Two motor controllers, one above and one below, must stay fixed to a drone's round carbon arm, 40 mm in outside diameter. Measured from the tube's axis, their housings end at ±17 mm and have ears 10 mm wide along the tube, each with clearance holes for M3 screws at 28 mm to either side; between the ears the housings are open, 44 mm wide, with 11 mm free before the electronics. Together they weigh 0.3 kg, see 3 g at landing and constant motor vibration in rain and dust, and come off for repair, while this part stays on the arm (480 a year).

The force is small: 0.3 kg at 3 g is 9 N. The part stays on the tube for good, so I bond it and leave the carbon undrilled. A 40.1 mm bore, 10 mm long, gives a thin glue gap. Small chamfers at both mouths keep glue from being scraped off as the band slides on. They take 0.5 mm each, which leaves π × 40 × 9 = 1,130 mm² of bond.

It is milled from 6061-T6 as a flat piece, 64 mm wide. Flats at ±17 mm carry the ears. Over the tube a plain 34 mm high block would have no metal left, since the tube is 40 mm. The middle therefore swells to a 45 mm ring, with 2.45 mm of wall, which rises 5.5 mm into the open housings. Radii of 5 mm join ring and flats.

Each flat has two M3 threads, 8 mm deep. The screws can be undone often without touching the bond.

The part in FreeCAD (millimetres):

```python
"""Controller band. Lies flat: z is the tube's axis."""

import FreeCAD as App
import Part
from FreeCAD import Vector

PITCH = {2.5: 0.45, 3: 0.5, 4: 0.7, 5: 0.8, 6: 1, 8: 1.25}  # ISO 261 coarse
TUBE_D = 40
TUBE_FIT = 0.1
BAND_L = 10
BAND_W = 64
BAND_D = 45
BAND_SCREW_Y = 28
ESC_Z = 17


def bore(part, at, along, d, depth):
    """A flat-bottomed hole in the piece that is being built."""
    return part.cut(Part.makeCylinder(d / 2, depth, at, along))


def tapped(part, at, along, m, depth):
    """A blind tapped hole; the tap drill goes three pitches further."""
    part = bore(part, at, along, m, depth)
    return bore(part, at, along, m - PITCH[m], depth + 3 * PITCH[m])


def lead_in(part, at, along, d, size=0.5):
    return part.cut(Part.makeCone(d / 2 + size, d / 2 - 0.1, size + 0.1, at, along))


def upright_edges(part):
    return [e for e in part.Edges
            if isinstance(e.Curve, Part.Line) and abs(e.Length - BAND_L) < 1e-4]


base = Vector(0, 0, -BAND_L / 2)
band = Part.makeBox(BAND_W, 2 * ESC_Z, BAND_L, Vector(-BAND_W / 2, -ESC_Z, -BAND_L / 2))
band = band.makeFillet(1, upright_edges(band))
band = band.fuse(Part.makeCylinder(BAND_D / 2, BAND_L, base)).removeSplitter()
band = band.makeFillet(5, [e for e in upright_edges(band) if abs(e.CenterOfMass.x) < BAND_D / 2])
band = band.cut(Part.makeCylinder((TUBE_D + TUBE_FIT) / 2, BAND_L, base))

for way in (1, -1):
    band = lead_in(band, Vector(0, 0, way * BAND_L / 2), Vector(0, 0, -way), TUBE_D + TUBE_FIT)
    for x in (-BAND_SCREW_Y, BAND_SCREW_Y):
        band = tapped(band, Vector(x, way * ESC_Z, 0), Vector(0, -way, 0), 3, 8)

result = band
Part.show(result)
```
